In a spring-floated robot head two 4 mm rods rise and fall with the spindle, and a fixed bridge round them gives their springs something to push on. From midway between the rods, which stand at x = ±23.5, with y backward: 8 mm springs press up from below with 10 N each at full lift, and others press down from above with 9 N each at rest, both round 6 mm sleeves that also end the travel here. The bridge is fixed to a back plate 30 mm wide whose front is at y = 6, and must clamp a sensor's strip, 30 mm wide and 3 mm thick, against it. The sensor's light passes down at y = −6.4, 24 mm wide, and needs 2 mm of room behind it. A rail guides the head. Each machine has two heads, so 400 a year.

The rail already guides the head, so the rods must not guide it a second time. They pass through 4.5 mm holes with 0.25 mm of room all round, and the piece only has to carry springs and stops.

It is milled from 6061 plate, 58 x 12 x 10 mm. Its ends keep the full 12 mm depth, so each 8 mm spring sits on a whole face. Between them, a 3 mm recess at the rear takes the strip flush, so that tightening the bridge clamps it to the back plate. A 3 mm recess in front leaves the light 3.4 mm. The M3 x 20 screws pass 10 mm of back plate, 3 mm of strip and 6 mm of web, so their tips stand 1 mm into this recess and leave 2.4 mm, still more than the 2 mm needed; longer screws would not. Both are 37 mm wide with 3.5 mm corner radii, which leaves a straight 30 mm for the strip.

A 6 mm web remains, with two M3 threads at x = ±8 for screws from behind. From screw to rod, 10 N × 15.5 mm bends it with 155 / (6 × 10² / 6) = 1.6 MPa.

The part in build123d (millimetres):

```python
"""Rod guide. The sensor strip is clamped in its rear recess; the sensor's beam passes through the front one."""

from build123d import *

PITCH = {3: 0.5, 4: 0.7, 5: 0.8, 6: 1, 8: 1.25}
CLEAR = {3: 3.4, 4: 4.5, 5: 5.5, 6: 6.6, 8: 9}
BACK = (0, 1, 0)
BOTH = (-1, 1)
BACK_W = 30
BACK_Y = (43, 53)
PLATE_W = 58
ROD_X = 23.5
ROD_Y = 37
GUIDE_H = 10
GUIDE_FRONT = 31
GUIDE_WEB = 6
GUIDE_SCREW_X = 8
STRIP_T = 3
CUT = Mode.SUBTRACT
UNDER = (Align.CENTER, Align.CENTER, Align.MAX)


def facing(point, way):
    return Plane(Vector(point), z_dir=way).location


def about(size, middle=0):
    return middle - size / 2, middle + size / 2


def rect(us, vs, radius=0, mode=Mode.ADD):
    """A rectangle between limits, in the open sketch."""
    width, height = abs(us[1] - us[0]), abs(vs[1] - vs[0])
    with Locations((sum(us) / 2, sum(vs) / 2)):
        RectangleRounded(width, height, radius, mode=mode) if radius else Rectangle(width, height, mode=mode)


def circles(points, d, mode=Mode.ADD):
    with Locations(*points):
        Circle(d / 2, mode=mode)


def drilled(points, way, d, depth):
    with Locations(*[facing(p, way) for p in points]):
        Cylinder(d / 2, depth, align=UNDER, mode=CUT)


def tapped(points, way, m, depth, blind=True):
    """A thread at its major diameter; under a blind one the tap drill goes three pitches further."""
    drilled(points, way, m, depth)
    if blind:
        drilled(points, way, m - PITCH[m], depth + 3 * PITCH[m])


rear = BACK_Y[0] - ROD_Y - STRIP_T
with BuildPart() as part:
    with BuildSketch():
        rect(about(PLATE_W), (GUIDE_FRONT - ROD_Y, BACK_Y[0] - ROD_Y), 2)
        for ys in ((-20, rear - GUIDE_WEB), (rear, 20)):
            rect(about(BACK_W + 7), ys, 3.5, CUT)
        circles([(s * ROD_X, 0) for s in BOTH], CLEAR[4], CUT)
    extrude(amount=GUIDE_H)
    tapped([(s * GUIDE_SCREW_X, rear, GUIDE_H / 2) for s in BOTH], BACK, 3, GUIDE_WEB, blind=False)

result = part.part
```
